Two folding blades have to be joined to a drone's motor bell. With the bell's flat top and the shaft axis as datum, the shaft's head stands up 3 mm and is 21.94 mm across, and four M4 threads lie on a 33 mm circle at 45° to the blades' line. Each blade turns on a steel bush 38 mm from the shaft. The bush stands on this part and has a spigot 8.92 mm across and 2.6 mm long at its foot; an M6 bolt comes down through it and must find its thread here. A strap above takes half of each blade's pull. The other half, 1.6 kN outward per blade at 2,400 rpm, comes into this part, along with 12 N m of torque and 250 N of lift. It must run true and survive spray. Build rate: 4,000 a year.

The two pulls are opposite, so the best hub is a straight bar between the pivots with a round middle for the bell. It is 28 mm wide at the ends, 48 mm at the middle and 13 mm high. That height gives the M6 bolts about 9 mm of thread below the spigots.

Die casting in A380 suits 4,000 a year because most of the block can be left out. From below, the ends are hollowed to a 4 mm top with a 3.5 mm rim, and a boss stays round each thread. From above, a 42 mm pocket leaves a 6 mm floor, where the four M4 heads sit below the blades.

A cored recess drops over the shaft's head and centres the hub. The spigot seats are 9 mm across and 2.9 mm deep, and are drilled in a jig after casting: they carry the pull, and their spacing affects balance. The bush's shoulder then clamps metal to metal. Bare A380 pits in spray, and faster where it touches the stainless bushes and bolts. So the hub is conversion-coated all over after drilling and tapping, then painted, with the threads, the seats, the shaft's recess and the clamped faces masked. The spigots go in with sealant round them and the bolts with thread lock, to keep the spray out.

The part in build123d (millimetres):

```python
"""Blade hub. Die-cast; it is centred on the shaft's head. The bell's flat top is at z = 97, the shaft's axis is Z, and the blades' pivots lie on X."""

from math import cos, radians, sin, tan
from build123d import *

Z = Vector(0, 0, 1)
CUT = Mode.SUBTRACT
BASE = (Align.CENTER, Align.CENTER, Align.MIN)
CLEAR = {3: 3.4, 4: 4.5, 5: 5.5, 6: 6.6, 8: 9}  # ISO 273 medium
DRAFT = 1
CAST_DRAFT = 1.5


def shape(points, plane=Plane.XY, radius=0, inset=0):
    """A closed outline, with round corners or moved inward if asked."""
    with BuildSketch() as sketch:
        area = sum(a[0] * b[1] - b[0] * a[1] for a, b in zip(points, [*points[1:], points[0]]))
        Polygon(*(points if area > 0 else points[::-1]), align=None)
        if inset:
            offset(amount=-inset, kind=Kind.INTERSECTION)
        if radius:
            fillet(sketch.vertices(), radius)
    return plane * sketch.sketch


def rect(u0, u1, v0, v1):
    return [(u0, v0), (u1, v0), (u1, v1), (u0, v1)]


def polar(r, angle):
    return r * cos(radians(angle)), r * sin(radians(angle))


def ring(r, count, start=0):
    return [polar(r, start + 360 * k / count) for k in range(count)]


def lean(height, angle=DRAFT):
    return height * tan(radians(angle))


def level(z):
    return Plane.XY.offset(z)


def prism(outline, plane, length, taper=0, mode=Mode.ADD):
    """An outline raised from a plane with draft; a negative length goes the other way."""
    with BuildPart() as raised:
        extrude(outline, abs(length), taper=taper)
        if length < 0:
            mirror(about=Plane.XY, mode=Mode.REPLACE)
    add(plane * raised.part, mode=mode)


def peg(at, along, d, length, taper=0, mode=Mode.ADD):
    """A round boss or cored hole that starts d across."""
    with Locations(Plane(at, z_dir=along)):
        if taper:
            Cone(d / 2, d / 2 - lean(length, taper), length, align=BASE, mode=mode)
        else:
            Cylinder(d / 2, length, align=BASE, mode=mode)


def hole(at, along, d, depth, **more):
    return dict(at=tuple(at), along=tuple(along), d=d, depth=depth, **more)


def drill(holes):
    for h in holes:
        r, mouth = h.get("ream", h["d"]) / 2, h.get("tap", h.get("ream", h["d"])) / 2
        profile = [(0, 0), (mouth, 0)]
        if "countersink" in h:
            profile[1:] = [(h["countersink"] / 2, 0), (mouth, h["countersink"] / 2 - mouth)]
        if "tap" in h:
            profile += [(mouth, h["tap_depth"]), (r, h["tap_depth"])]
        profile += [(r, h["depth"]), (0, h["depth"] + 0.6 * r)]
        place = Plane(h["at"], z_dir=h["along"])
        revolve(place * shape(profile, Plane.XZ), Axis(h["at"], h["along"]), mode=CUT)


BELL_TOP = 97
SHAFT_HEAD = (22, 3)
HUB_SCREWS = ring(16.5, 4, 45)
PIVOT_R, HUB_R, HUB_H, HUB_HALF = 38, 24, 13, 14
HUB_TOP = BELL_TOP + HUB_H
BUSH_SEAT = 9
BUSH_SPIGOT = 2.6
HUB_SEAT = 5
HUB_SEATS = [hole((s * PIVOT_R, 0, HUB_TOP), -Z, BUSH_SEAT, BUSH_SPIGOT + 0.3, countersink=BUSH_SEAT + 0.5) for s in (1, -1)]
HUB_HOLES = HUB_SEATS + [hole((s * PIVOT_R, 0, HUB_TOP), -Z, 5, HUB_H + 4, tap=6, tap_depth=HUB_H + 2) for s in (1, -1)]
drilled = True

with BuildSketch() as plan:
    SlotCenterToCenter(2 * PIVOT_R, 2 * HUB_HALF)
    Circle(HUB_R)
    fillet(plan.vertices().filter_by(lambda v: abs(v.X) < 25), 10)
with BuildPart() as part:
    prism(plan.sketch, level(BELL_TOP), HUB_H, CAST_DRAFT)
    peg((0, 0, HUB_TOP), -Z, 42, HUB_H - HUB_SEAT - 1, 3, CUT)
    peg((0, 0, BELL_TOP), Z, SHAFT_HEAD[0] + 0.3, SHAFT_HEAD[1] + 0.3, 2, CUT)
    for x, y in HUB_SCREWS:
        peg((x, y, BELL_TOP), Z, CLEAR[4] + 0.4, HUB_SEAT + 1, 2, CUT)
    for s in (1, -1):
        with BuildSketch() as relief:
            add(shape(rect(*sorted((s * HUB_R, s * PIVOT_R)), 3.5 - HUB_HALF, HUB_HALF - 3.5)))
            with Locations((s * PIVOT_R, 0)):
                Circle(HUB_HALF - 3.5)
                Circle(6.6, mode=CUT)
        prism(relief.sketch, level(BELL_TOP), HUB_H - 4, 3, CUT)
        peg((s * PIVOT_R, 0, BELL_TOP), Z, 4.6, HUB_H, 1.5, CUT)
    if drilled:
        drill(HUB_HOLES)

result = part.part
```
